Radio, lamp, oil filter and range sensor, 4.2 kg in all, need a common base on the robot's rear deck, which is 480 mm wide. It also covers the deck's opening.

Datum: centre line, hull's rear face, deck top (x, y, z).

- Deck: opening x ±208, y 25 to 257, solid where x > 135 and y < 88. M6 threads at (±223, 100) and (±223, 245).
- Mast foot at (180, 43): three M6 on a 60 mm circle, the first at 10 degrees from x, 24 mm cable way.
- Radio at (-148, 110): M5 at ±(35, 30), plug 30 mm behind centre.
- Lamp at (50, 60): M5 at x ±18, central lead.
- Filter at (176, 200): M5 at y ±44. Hose elbows hang below from x = 148 to 184, at y = 175 and 220.
- Sensor, facing astern at (104, z = 30): M4 at x ±21. Lead goes down at (104, 45).
- Side stays: M6 at y = 251, z = 27.

Outdoors, 12 a year.

Everything here stands in the rain and is bolted on and off, so I use bare stainless 304, 2 mm thick. It is laser-cut with all its holes and folded.

The floor is 480 × 273 mm. Four walls, 58 mm high, stiffen it, and the rear one gives the range sensor its upright face. At the corners the blank has 5 mm notches for the bends. The side walls run on above them to the corners, where a 3 mm slit stays open beside the front and rear walls, and the open notches below let water out.

Radio, lamp and filter are screwed on from below, and their screw heads lie in the deck's opening. The tray can therefore be fitted out on the bench and lowered as one.

The filter's elbows drop through two slots, 46 × 22 mm. The radio's plug has a 24 mm square opening, and the sensor's lead a 14 mm hole for a sealing grommet. The openings under radio, lamp, filter and mast have no seals of their own, and rain would run through them into the hull. I therefore have these four bedded on the floor in flange sealant, and the tray on the deck, round its opening and the mast's cable way. The slots clear the elbows by only 2.6 mm, so that the filter laps them by at least 3 mm; slots of 50 × 26 mm would leave the sealant 1 mm at one end. Whatever is taken off is cleaned and bedded afresh.

The model, in CadQuery:

```python
"""Tray. x runs to the right, y ahead, z up; the brief's datum lies at (0, REAR, DECK), which is (0, -185, 535)."""

import cadquery as cq

CLEARANCE = {3: 3.4, 4: 4.5, 5: 5.5, 6: 6.6, 8: 9.0, 10: 11.0}
BOTH = (1, -1)

HULL_HALF = 240
REAR = -185
DECK = 535
TRAY_FRONT, TRAY_H, TRAY_T = 88, 58, 2
TRAY_KNOB_AT = (66, 562)
MAST_AT = (180, -142)
GROMMET_D = 14
RADIO_AT = (-148, -75)
LAMP_AT = (50, -125)
SONAR_AT = (104, 565)
FILTER_AT = (176, 15)
FILTER_PORTS = (FILTER_AT[1] - 25, FILTER_AT[1] + 20)
TRAY_SCREWS = [(s * 223, y) for s in BOTH for y in (-85, 60)]
SONAR_SCREWS = [(SONAR_AT[0] + s * 21, SONAR_AT[1]) for s in BOTH]
TRAY_UNITS = {"radio": (RADIO_AT, (35, 30)), "lamp": (LAMP_AT, (18, 0)), "filter": (FILTER_AT, (0, 44))}  # place, and half the way between its two screws
TRAY_UNIT_SCREWS = [(x + s * dx, y + s * dy) for (x, y), (dx, dy) in TRAY_UNITS.values() for s in BOTH]

SONAR_WAY = (SONAR_AT[0], REAR + 45)  # where its lead goes down

top, relief = DECK + TRAY_H, 2.5 * TRAY_T


def folded(plane, start, length, low, high):
    """Sheet folded up at low and high, with inner bend radius TRAY_T."""
    t, bend = TRAY_T, 2 * TRAY_T
    return (
        cq.Workplane(plane)
        .workplane(offset=start)
        .moveTo(low, top)
        .lineTo(low, DECK + bend)
        .tangentArcPoint((low + bend, DECK), relative=False)
        .lineTo(high - bend, DECK)
        .tangentArcPoint((high, DECK + bend), relative=False)
        .lineTo(high, top)
        .lineTo(high - t, top)
        .lineTo(high - t, DECK + bend)
        .tangentArcPoint((high - bend, DECK + t), relative=False)
        .lineTo(low + bend, DECK + t)
        .tangentArcPoint((low + t, DECK + bend), relative=False)
        .lineTo(low + t, top)
        .close()
        .extrude(length)
    )


def floor():
    return cq.Workplane("XY", origin=(0, 0, DECK))


def rear_wall():
    return cq.Workplane("XZ", origin=(0, REAR + TRAY_T, 0))


tray = folded("XZ", relief - TRAY_FRONT, TRAY_FRONT - REAR - 2 * relief, -HULL_HALF, HULL_HALF)
tray = tray.union(folded("YZ", relief - HULL_HALF, 2 * (HULL_HALF - relief), REAR, TRAY_FRONT))

# the side walls run on over the notches
tray = tray.union(
    cq.Workplane("XY", origin=(0, (REAR + TRAY_FRONT) / 2, DECK + 8))
    .rarray(2 * HULL_HALF - TRAY_T, 1, 2, 1)
    .rect(TRAY_T, TRAY_FRONT - REAR)
    .extrude(TRAY_H - 8)
)

# radio, lamp, filter and mast foot are bedded over their openings in flange sealant
tray = (
    tray
    .cut(floor().center(RADIO_AT[0], RADIO_AT[1] - 30).rect(24, 24).extrude(TRAY_T).edges("|Z").fillet(8))
    .cut(floor().center(*LAMP_AT).circle(12.5 / 2).extrude(TRAY_T))
    .cut(floor().center(*SONAR_WAY).circle(GROMMET_D / 2).extrude(TRAY_T))
    .cut(floor().center(*MAST_AT).circle(24 / 2).extrude(TRAY_T))
)
for y in FILTER_PORTS:
    tray = tray.cut(floor().center(FILTER_AT[0] - 8, y).rect(46, 22).extrude(TRAY_T).edges("|Z").fillet(8))
tray = tray.cut(rear_wall().center(*SONAR_AT).circle(9 / 2).extrude(TRAY_T))

# Clearance holes.
tray = (
    tray
    .cut(floor().pushPoints(TRAY_SCREWS).circle(CLEARANCE[6] / 2).extrude(TRAY_T))
    .cut(cq.Workplane("YZ").center(*TRAY_KNOB_AT).circle(CLEARANCE[6] / 2).extrude(HULL_HALF + 1, both=True))
    .cut(floor().center(*MAST_AT).polarArray(30, 10, 360, 3).circle(CLEARANCE[6] / 2).extrude(TRAY_T))
    .cut(rear_wall().pushPoints(SONAR_SCREWS).circle(CLEARANCE[4] / 2).extrude(TRAY_T))
    .cut(floor().pushPoints(TRAY_UNIT_SCREWS).circle(CLEARANCE[5] / 2).extrude(TRAY_T))
)

result = tray
```
